The head carries both finger pivots of a gripper and roofs the mechanism between them. Datum: centre of the cylinder body's top, z up.

- The body is 58 × 30 mm, with M4 threads at y = ±11.2 and 3 mm dowels at (6, ±10.5), standing 4 mm out.
- Pivot pins 6 m6 × 28 at x = ±22.5, z = 17, which must not creep out. Each takes 340 N in the grip.
- Fingers 12 mm wide, with 0.3 mm wear sheets on both sides and 0.2 mm of play. Their roots sweep an 18 mm radius; their blades swing from upright to flat outward.
- A crosshead 31 mm long and 10 mm wide rises to z = 32.1.
- Side covers 12.65 mm long close the openings under the fingers; clamp them at x = ±25, z = 4.
- Switches slide down both broad faces at x = ±11.5.
- The jaws start at z = 38.5.
- 6,000 a year.

The grooves for the switches run the full height, so the head is sawn from an extrusion of 6061-T6, slotted and anodised. Both pivots are reamed in one set-up, which keeps the fingers parallel to each other.

A 12.8 mm slot takes finger, sheets and play, and leaves cheeks of 8.6 mm. Each cheek carries half of the 340 N on about 7.6 mm of pin, or 3.7 MPa. M3 set screws from the narrow sides lock the pins.

The roof is a bridge 32 mm long and 3.5 mm thick. It clears the crosshead by 2.4 mm and the finger roots by about 0.7 mm. Beyond it the slot is open, so the blades can swing out.

Notches 4.5 mm deep sink the M4 screw heads below the top. M4 threads in the front cheek take the screws that clamp the side covers.

The part in FreeCAD (millimetres):

```python
"""Head."""

import math
import FreeCAD as App
import Part
from FreeCAD import Vector

DRILL_ANGLE = 118
EDGE = 0.3  # broken edges
LEAD = 0.4  # lead-in chamfers
WIDTH = 58
THICK = 30
BODY_H = 69
HEAD_H = 38
HEAD_CORNER = 0.4
GROOVE_X = 11.5  # open U-grooves, through which round 4 mm cylinder switches pass
GROOVE_SINK = 2.3  # from the face to the groove's centre
GROOVE_SPOTS = [(s * GROOVE_X, face * (THICK / 2 - GROOVE_SINK)) for s, face in ((1, 1), (-1, 1), (-1, -1), (1, -1))]
HEAD_GROOVE = 5
GROOVE_LIP = 0.4
LINE_W, LINE_DEEP = 0.8, 0.25  # the fine line along the middle of both broad faces
PIVOT_X, PIVOT_Z = 22.5, 86
PIVOT_D = 6
FINGER_W = 12
SHEET_T = 0.3
END_PLAY = 0.2  # of a finger between the wear sheets
SLOT_W = FINGER_W + 2 * SHEET_T + END_PLAY
CHEEK = (THICK - SLOT_W) / 2
BRIDGE_L, BRIDGE_T = 32, 3.5  # roofs the mechanism between the fingers
SHOULDER = 2.2  # the two top corners
NOTCH_W, NOTCH_DEEP = 8, 4.5
SCREW_Y = 11.2
SCREW_CLEAR = 4.5
# hole sizes: d, depth, drill, drill_depth, mouth
DOWEL_SPOTS = [(6, 10.5), (6, -10.5)]  # off centre, so that the head fits one way only
DOWEL_SOCKET = (3.03, 5, 2.8, 5.8, 3.6)
PIVOT_MOUTH = 6.6
LOCK_Y = 10.7
LOCK_THREAD = (3, 5, 2.5, 6.5, 3.4)
GRUB_X, GRUB_Z = 25, 73  # the face set screws, which clamp the side covers
GRUB_THREAD = (4, CHEEK + 1.6, 3.3, CHEEK + 3, 4.4)
SIDES = (-1, 1)


def tan(degrees):
    return math.tan(math.radians(degrees))


def drill_point(d):
    return d / 2 / tan(DRILL_ANGLE / 2)


def place(cutter, at, outward):
    """Puts a hole's cutter where it starts, on a face that looks toward outward."""
    placement = App.Placement(Vector(*at), App.Rotation(Vector(0, 0, 1), Vector(*outward)))
    return cutter.transformed(placement.toMatrix())


def polygon(points):
    """A closed wire."""
    return Part.makePolygon(points + points[:1])


def round_piece(*corners):
    """A round piece about Z, from its (diameter, z) corners."""
    half = Part.Face(polygon([Vector(d / 2, 0, z) for d, z in corners]))
    return half.revolve(Vector(0, 0, 0), Vector(0, 0, 1), 360)


def hole(size):
    """What countersink, tap or reamer, and drill take out, down from the origin."""
    d, depth, drill, drill_depth, mouth = size
    return round_piece((0, 0), (mouth, 0), (d, (d - mouth) / 2), (d, -depth), (drill, -depth),
                       (drill, -drill_depth), (0, -drill_depth - drill_point(drill)))


def through_hole(d, length, mouth_d):
    """A hole down from the origin, countersunk at both ends."""
    sink = (mouth_d - d) / 2
    return round_piece((0, 0), (mouth_d, 0), (d, -sink), (d, sink - length), (mouth_d, -length), (0, -length))


def housing_outline(corner):
    x, y = WIDTH / 2, THICK / 2
    return Part.Face(polygon([
        Vector(x, -y + corner, 0), Vector(x, y - corner, 0),
        Vector(x - corner, y, 0), Vector(-x + corner, y, 0),
        Vector(-x, y - corner, 0), Vector(-x, -y + corner, 0),
        Vector(-x + corner, -y, 0), Vector(x - corner, -y, 0),
    ]))


def groove_edges(x, groove):
    """The outline of a switch groove in the face at +y, from right to left."""
    r = groove / 2
    y = THICK / 2
    centre_y = y - GROOVE_SINK
    bend = GROOVE_LIP * (1 - math.sqrt(0.5))
    right = [Vector(x + r + GROOVE_LIP, y, 0), Vector(x + r + bend, y - bend, 0), Vector(x + r, y - GROOVE_LIP, 0)]
    bottom = [Vector(x + r, centre_y, 0), Vector(x, centre_y - r, 0), Vector(x - r, centre_y, 0)]
    left = [Vector(x - r, y - GROOVE_LIP, 0), Vector(x - r - bend, y - bend, 0), Vector(x - r - GROOVE_LIP, y, 0)]
    return [
        Part.Arc(*right).toShape(),
        Part.LineSegment(right[2], bottom[0]).toShape(),
        Part.Arc(*bottom).toShape(),
        Part.LineSegment(bottom[2], left[0]).toShape(),
        Part.Arc(*left).toShape(),
    ]


def housing_profile(corner, groove):
    """The section of an extrusion: two switch grooves and a fine line in each broad face."""
    x, y = WIDTH / 2, THICK / 2
    reach = groove / 2 + GROOVE_LIP
    edges = Part.makePolygon([Vector(x, -y + corner, 0), Vector(x, y - corner, 0),
                              Vector(x - corner, y, 0), Vector(GROOVE_X + reach, y, 0)]).Edges
    edges += groove_edges(GROOVE_X, groove)
    edges += Part.makePolygon([Vector(GROOVE_X - reach, y, 0), Vector(LINE_W / 2, y, 0), Vector(0, y - LINE_DEEP, 0),
                               Vector(-LINE_W / 2, y, 0), Vector(-GROOVE_X + reach, y, 0)]).Edges
    edges += groove_edges(-GROOVE_X, groove)
    edges += Part.makePolygon([Vector(-GROOVE_X - reach, y, 0), Vector(-x + corner, y, 0),
                               Vector(-x, y - corner, 0)]).Edges
    half = Part.Wire(edges)
    other = half.rotated(Vector(0, 0, 0), Vector(0, 0, 1), 180)
    return Part.Face(Part.Wire(half.Edges + other.Edges))


def groove_mouths(groove, height):
    """What breaks the edges of the switch grooves at both ends of a housing piece."""
    r = groove / 2 + EDGE
    return [Part.makeCone(r, 0, r, Vector(x, y, z), Vector(0, 0, -outward))
            for z, outward in ((0, -1), (height, 1)) for x, y in GROOVE_SPOTS]


def top_rectangle(w, h, y):
    """An upright rectangle, centred on the top edge of a broad face."""
    return polygon([Vector(-w / 2, y, HEAD_H - h / 2), Vector(w / 2, y, HEAD_H - h / 2),
                    Vector(w / 2, y, HEAD_H + h / 2), Vector(-w / 2, y, HEAD_H + h / 2)])


def top_diamond(x, r, y):
    """An upright square on its corner, centred at the height of the top."""
    return polygon([Vector(x + r, y, HEAD_H), Vector(x, y, HEAD_H + r),
                    Vector(x - r, y, HEAD_H), Vector(x, y, HEAD_H - r)])


head = housing_outline(HEAD_CORNER).extrude(Vector(0, 0, HEAD_H))
head = head.makeChamfer(EDGE, [e for e in head.Edges if e.BoundBox.ZLength < 0.01])
head = head.common(housing_profile(HEAD_CORNER, HEAD_GROOVE).extrude(Vector(0, 0, HEAD_H)))
head = head.cut(groove_mouths(HEAD_GROOVE, HEAD_H))

# the two top corners
for s in SIDES:
    corner = Part.Face(top_diamond(s * WIDTH / 2, SHOULDER, -THICK / 2))
    head = head.cut(corner.extrude(Vector(0, THICK, 0)))

# the slot for the mechanism, open below and at both sides, with a lead-in
slot = Part.Face(polygon([Vector(-WIDTH / 2, y, z) for y, z in (
    (-SLOT_W / 2 - LEAD, 0), (SLOT_W / 2 + LEAD, 0), (SLOT_W / 2, LEAD),
    (SLOT_W / 2, HEAD_H - BRIDGE_T), (-SLOT_W / 2, HEAD_H - BRIDGE_T), (-SLOT_W / 2, LEAD))]))
head = head.cut(slot.extrude(Vector(WIDTH, 0, 0)))
gap = WIDTH - BRIDGE_L
for s in SIDES:
    head = head.cut(Part.makeBox(gap, SLOT_W, HEAD_H, Vector(s * WIDTH / 2 - gap / 2, -SLOT_W / 2, 0)))
head = head.removeSplitter()

# the head screws' notches and holes
for face in SIDES:
    r = NOTCH_W / 2
    inner, outer = face * SCREW_Y, face * (THICK - SCREW_Y)
    end = Part.Arc(Vector(-r, inner, HEAD_H), Vector(0, face * (SCREW_Y - r), HEAD_H), Vector(r, inner, HEAD_H))
    sides = Part.makePolygon([Vector(r, inner, HEAD_H), Vector(r, outer, HEAD_H),
                              Vector(-r, outer, HEAD_H), Vector(-r, inner, HEAD_H)])
    notch = Part.Face(Part.Wire([end.toShape()] + sides.Edges))
    head = head.cut(notch.extrude(Vector(0, 0, -NOTCH_DEEP)))

for face in SIDES:  # broken edges of the notch and the top corners in both broad faces
    levels = [(depth, face * (THICK / 2 - depth)) for depth in (0, 2 * EDGE)]
    head = head.cut(Part.makeLoft([top_rectangle(NOTCH_W + 2 * (EDGE - depth), 2 * (NOTCH_DEEP + EDGE - depth), y)
                                   for depth, y in levels], True, True))
    for s in SIDES:
        head = head.cut(Part.makeLoft([top_diamond(s * WIDTH / 2, SHOULDER + (EDGE - depth) * math.sqrt(2), y)
                                       for depth, y in levels], True, True))

for face in SIDES:
    head = head.cut(Part.makeCylinder(SCREW_CLEAR / 2, HEAD_H, Vector(0, face * SCREW_Y, 0)))
for x, y in DOWEL_SPOTS:
    head = head.cut(place(hole(DOWEL_SOCKET), (x, y, 0), (0, 0, -1)))

# pivots and set screws
for s in SIDES:
    head = head.cut(place(through_hole(PIVOT_D, THICK, PIVOT_MOUTH),
                          (s * PIVOT_X, -THICK / 2, PIVOT_Z - BODY_H), (0, -1, 0)))
for s in SIDES:
    for cheek in SIDES:
        head = head.cut(place(hole(LOCK_THREAD), (s * WIDTH / 2, cheek * LOCK_Y, PIVOT_Z - BODY_H), (s, 0, 0)))
for s in SIDES:
    head = head.cut(place(hole(GRUB_THREAD), (s * GRUB_X, -THICK / 2, GRUB_Z - BODY_H), (0, -1, 0)))

result = head.removeSplitter()
Part.show(result)
```
